Seal the terminal box to the top of a servo motor, to IP64. Take x from the box's rear end and y from the motor's centreline.

The box's foot is flat, from x 2.1 to 118.9 and y ±35.9. It stands on metal pads, 7 mm across, that hold it 1.3 mm above the motor. The pads are at x 22 and 90, y ±27.5, and at (101, 27.5), with a screw through each. The motor's top is painted aluminium, and joints between its body sections cross under the foot at x 3 and 51, where a small step is possible.

Leads rise through openings in the motor: 20.5 mm at (101, 8), and 14 mm at (32, −16) and (107, −16). The gasket mustn't creep into them. The surface reaches 105 °C. We need 2,000 a year.

The faces are painted, and body sections meet under the foot, so the seal has to follow small steps at low pressure. Closed-cell EPDM foam does that. I take 2 mm sheet, which the pads stop at 1.3, a squeeze of 35 per cent that nobody can overtighten.

It is one flat piece, 116.4 by 71.4, just inside the foot's edge so that it doesn't show or catch. A steel-rule die cuts it with all its holes in one stroke. The holes round the pads are 7.4, 0.2 clear all round, so no foam gets between metal and metal. The lead openings are 21.5 and 15, half a millimetre back from the motor's edges, which leaves the foam somewhere to spread. The narrowest strip to the outside, between the front lead opening and the end, is still about 4 mm wide. The 105 °C surface is near the foam's limit, so its set after long heat needs a test.

The part in OpenSCAD (millimetres):

```openscad
// Base gasket.

$fn = 96;

box_length = 121;
box_width = 76;
box_corner_r = 1.5;
gasket = 2;
pad_d = 7;
pad_play = 0.4;
foot_inset = 2;
base_screw_x = [22, 90];
base_screw_y = 27.5;
// the brake's leads rise with the encoder's
phase_hole = [101, 8];
encoder_hole = [32, -16];
ptc_hole = [107, -16];
lead_way_d = 20.5;
signal_way_d = 14;
earth_at = [101, 27.5];

function both_sides(xs, y) = [for (x = xs, side = [1, -1]) [x, side * y]];

base_screws = both_sides(base_screw_x, base_screw_y);

module box_outline(inset = 0) {
    translate([box_length / 2, 0])
        offset(r = box_corner_r)
            square([box_length - 2 * (inset + box_corner_r),
                    box_width - 2 * (inset + box_corner_r)], center = true);
}

module base_gasket_outline() {
    difference() {
        box_outline(foot_inset + 0.3);
        translate(phase_hole)
            circle(r = lead_way_d / 2 + 0.5);
        for (at = [encoder_hole, ptc_hole])
            translate(at)
                circle(r = signal_way_d / 2 + 0.5);
        for (at = concat(base_screws, [earth_at]))
            translate(at)
                circle(d = pad_d + pad_play);
    }
}

linear_extrude(height = gasket)
    base_gasket_outline();
```
